At one end of a robot vacuum's brush tunnel, this part closes the tunnel and carries the gears and motor that turn the roller. Take the roller's axis at the tunnel's end face as datum, x rearward, y up, z outward. The tunnel has a 20.5 mm inner radius, a 2 mm wall and an open foot 10 mm below the axis; it offers screw holes for ST2.2 at (-21.7, 11.6), (17.4, 17.4) and (29.5, -4.5). The roller's gear runs in a 12 x 21 x 5 ball bearing at z 2 to 7. An idler, 36.2 mm across at its large wheel, turns on a 3 x 20 pin at (4.2, 15.4) between z 7.5 and 18. The motor sits on the tunnel side at (0, 36.6), with a 10 mm boss and two M2.5 holes 16 mm apart along x. A separate lid closes the outside and holds the pin's outer end. A jam puts 0.25 N m on the roller, 26 N on its teeth and about 18 N on this end of the pin. Dust surrounds it; yearly need is 300,000.

One piece locates all three axes, so the gear centres depend on a single mould. Glass-filled PA6 is stiff enough to hold a pressed bearing and pin, and injection moulding gives seats, bosses and walls in one shot.

The floor is 2 mm thick and extends into an end wall that follows the tunnel's outside. Walls of 1.6 to 2 mm wrap the gears with about 0.6 mm of room round the large wheel. The case is 19 mm deep, 1 mm more than the idler's reach.

The bearing seat is 20.96 mm, a light press, with a 16 mm hole behind it that leaves a shoulder for the outer ring. The pin sits 6.3 mm deep in a 2.97 mm hole: 18 N / (3 x 6.3) is about 1 MPa. Its boss ends 0.2 mm below the idler. Both seats have lead-ins. Three pilot holes in the rim take the lid's screws.

The model, in CadQuery:

```python
"""Roller gear case. Closes the tunnel's left end."""

import math
import cadquery as cq

SIDES = (1, -1)  # both ways along x
O = (0, 0)
THIN = 2
DRAFT = 0.6
LEAD_IN = 0.4
CORNER_R = 0.8  # inside corners between walls
SMALL_PILOT = 1.75
SMALL_CLEAR = 2.5
ROLLER_FIRST, ROLLER_SECOND = (10, 44, 0.8), (16, 24, 0.8)


def span(mesh):
    return (mesh[0] + mesh[1]) * mesh[2] / 2


MOTOR_385 = (27.7, 37.8, 2.3, 16, 2.5, 10, 2.5)
ROLLER_R = 19
TUNNEL_R = 20.5
TUNNEL_RIM = 9
CASE_SCREWS = [(-21.7, 11.6), (17.4, 17.4), (29.5, -4.5)]  # about the roller's axis
GEAR_COVER_SCREWS, GEAR_CASE_DEPTH = [(-15.2, 33), (17.6, 33.5), (17.4, -3)], 19
IDLER_AT = (4.2, math.sqrt(span(ROLLER_SECOND) ** 2 - 4.2 ** 2))
ROLLER_MOTOR_AT = (0, IDLER_AT[1] + math.sqrt(span(ROLLER_FIRST) ** 2 - IDLER_AT[0] ** 2))
ROLLER_BEARING = (12, 21, 5)


def hull(*circles):
    """The outline that wraps circles (x, y, r), given counter-clockwise."""
    pairs = list(zip(circles, [*circles[1:], circles[0]]))
    ways = [math.atan2(b[1] - a[1], b[0] - a[0]) - math.acos((a[2] - b[2]) / math.dist(a[:2], b[:2])) for a, b in pairs]

    def at(circle, way):
        x, y, r = circle
        return (x + r * math.cos(way), y + r * math.sin(way))

    outline = cq.Workplane("XY").moveTo(*at(circles[0], ways[-1]))
    for k, (a, b) in enumerate(pairs):
        turn = (ways[k] - ways[k - 1]) % math.tau
        outline = outline.threePointArc(at(a, ways[k - 1] + turn / 2), at(a, ways[k])).lineTo(*at(b, ways[k]))
    return outline.close()


def slot(a, b, w):
    return hull((*a, w / 2), (*b, w / 2))


def pegs(places, d, base, tip, angle=DRAFT):
    """Round pegs from base up to tip; they narrow toward the tip by the draft angle."""
    height = tip - base
    peg = cq.Solid.makeCone(d / 2, d / 2 - height * math.tan(math.radians(angle)), height)
    return cq.Workplane("XY", origin=(0, 0, base)).pushPoints(places).eachpoint(lambda loc: peg.moved(loc), True)


def holes(places, d, base, tip):
    return cq.Workplane("XY", origin=(0, 0, base)).pushPoints(places).circle(d / 2).extrude(tip - base)


def lead_ins(places, d, mouth, size=LEAD_IN):
    """Chamfers at the mouths of holes that run down from there."""
    return pegs(places, d, mouth - size, mouth, -45)


def notch(centre, r, open_to):
    """A round-ended notch in a wall, with draft toward its open end."""
    return hull((*centre, r), (centre[0], open_to, r + abs(open_to - centre[1]) * math.tan(math.radians(2))))


def gear_case(inset, height):
    """The gear case's drafted body, set in from its outline; its two halves meet across the idler."""
    roller = (0, 0, ROLLER_BEARING[1] / 2 + 2.2 - inset)
    idler = (*IDLER_AT, 20.6 - inset)
    motor = (*ROLLER_MOTOR_AT, 14 - inset)
    motor_side = cq.Workplane("XY", origin=(*IDLER_AT, 0)).box(80, 80, 80, centered=(True, False, True))
    lower = hull(roller, idler).extrude(height, taper=DRAFT).cut(motor_side)
    upper = hull(idler, motor).extrude(height, taper=DRAFT).intersect(motor_side)
    return lower.union(upper)


_, seat, width = ROLLER_BEARING

rim = TUNNEL_RIM - ROLLER_R + 0.2
end_wall = (
    notch(O, TUNNEL_R + THIN, -20)
    .extrude(THIN, taper=DRAFT)
    .intersect(cq.Workplane("XY").moveTo(0, (rim + 40) / 2).rect(80, 40 - rim).extrude(THIN, taper=DRAFT))
    .union(pegs(CASE_SCREWS[:2], 5.6, 0, THIN))
    .union(slot(CASE_SCREWS[2], (15, CASE_SCREWS[2][1]), 5.6).extrude(THIN, taper=DRAFT))
)

# the pocket is drawn mouth down, then turned over into the case
pocket_depth = GEAR_CASE_DEPTH - THIN
pocket = (
    gear_case(1.8, pocket_depth)
    .cut(pegs(GEAR_COVER_SCREWS, 4.8, 0, pocket_depth, -DRAFT))
    .faces(">Z")
    .edges()
    .fillet(CORNER_R)
    .mirror("XY")
    .translate((0, 0, GEAR_CASE_DEPTH))
)

result = (
    end_wall
    .union(gear_case(0, GEAR_CASE_DEPTH).union(pegs(GEAR_COVER_SCREWS, 5.2, 0, GEAR_CASE_DEPTH)))
    .cut(pocket)
    .union(pegs([O], seat + 3.6, THIN, THIN + width))
    .union(pegs([IDLER_AT], 8.6, THIN, THIN + width + 0.3))
    .cut(holes([O], seat - 0.04, THIN, THIN + width + 0.3))
    .cut(holes([O], seat - 5, 0, THIN))
    .cut(holes([IDLER_AT], 2.97, 1, 10))
    .cut(lead_ins([O], seat - 0.04, THIN + width))
    .cut(lead_ins([IDLER_AT], 2.97, THIN + width + 0.3))
    .cut(holes([ROLLER_MOTOR_AT], MOTOR_385[5] + 0.1, 0, THIN))
    .cut(holes([(side * MOTOR_385[3] / 2, ROLLER_MOTOR_AT[1]) for side in SIDES], 2.8, 0, THIN))
    .cut(holes(CASE_SCREWS, SMALL_CLEAR, 0, THIN))
    .cut(holes(GEAR_COVER_SCREWS, SMALL_PILOT, GEAR_CASE_DEPTH - 6, GEAR_CASE_DEPTH))
)
```
